- Closes the left end of a flail mower's hood and carries that end of the rotor.
- Datum: the rotor's axis; x rearward, z up, square to the hood.
- Hood: 2 mm sheet ending against this plate. Its inner face runs from the front lip's edge at (-213, 73) through (-222, 107), (-30, 146), (108, 128) and (187, 61) to the rear lip's edge at (201, 22).
- Bearing: a square flange unit with four M10 bolts at ±35, ±35, fitted from outside.
- The rotor, complete with flails, must go in and out from below. Its neck at the plate is 32 mm thick.
- A skid is held by M8 bolts at (-150, 5) and (118, -28).
- Loads: about 1 kN turning at 51 Hz if a flail is lost; 2.5 kN rearward, nearly all on the front skid bolt, if the guard hits a stump.
- Grass, stones, water. 150 a year.

How does a finished rotor get in? Through a 40 mm slot, open at the bottom, that passes the 32 mm neck with 4 mm each side. The bearing unit then bolts on over it and bridges the slot. Between the slot and each lower bearing hole 9.5 mm of plate remain, and 15.5 mm below those holes.

The plate is laser-cut from 4 mm S235, flat, with no bends. A stump blow of 2.5 kN on the front M8 bolt presses on 8 × 4 mm, 78 MPa.

Along the top the outline stands about 6 mm outside the hood, which leaves a ledge for a fillet weld from outside. Corners are rounded to 6 mm. The holes are 11 mm for the bearing and 9 mm for the skid, so both can be lined up before tightening.

At the rear the outline has a corner at (218, -5), which closes the end of the hood's rear lip. With a straight edge from (138, -56) to (196, 63) the lip would run out past the plate below z = 51, by 25 mm at its end, and a stone could fly out sideways there. With the corner the plate stands about 6 mm outside the lip right down to its end. The right plate closes the hood's other end, so its designer is asked for the same corner.

The model, in CadQuery:

```python
"""Left side plate."""

import cadquery as cq

CLEAR = {4: 4.5, 5: 5.5, 6: 6.6, 8: 9, 10: 11, 12: 12.5, 16: 17}
PLATE = 4  # thickness
SIDE_PLATE = ((-228, 62), (-125, -56), (138, -56), (218, -5), (196, 63), (112, 135), (-30, 154), (-228, 114))  # the corner at (218, -5) closes the hood's rear lip
SKID_BOLTS = ((-150, 5), (118, -28))
ROTOR_SLOT = 40
CASE_ROTOR_R = 76
FLANGE_BEARING_UNIT_E = 70  # bolt spacing

plate = (
    cq.Workplane("XZ", origin=(0, -PLATE / 2, 0))
    .polyline(SIDE_PLATE)
    .close()
    .extrude(-PLATE)
    .edges("|Y")
    .fillet(6)
    # the rotor goes in from below
    .pushPoints([(0, -CASE_ROTOR_R)])
    .slot2D(2 * CASE_ROTOR_R + ROTOR_SLOT, ROTOR_SLOT, 90)
    .cutBlind(-PLATE)
    .rarray(FLANGE_BEARING_UNIT_E, FLANGE_BEARING_UNIT_E, 2, 2)
    .hole(CLEAR[10])
    .pushPoints(SKID_BOLTS)
    .hole(CLEAR[8])
)

result = plate
```
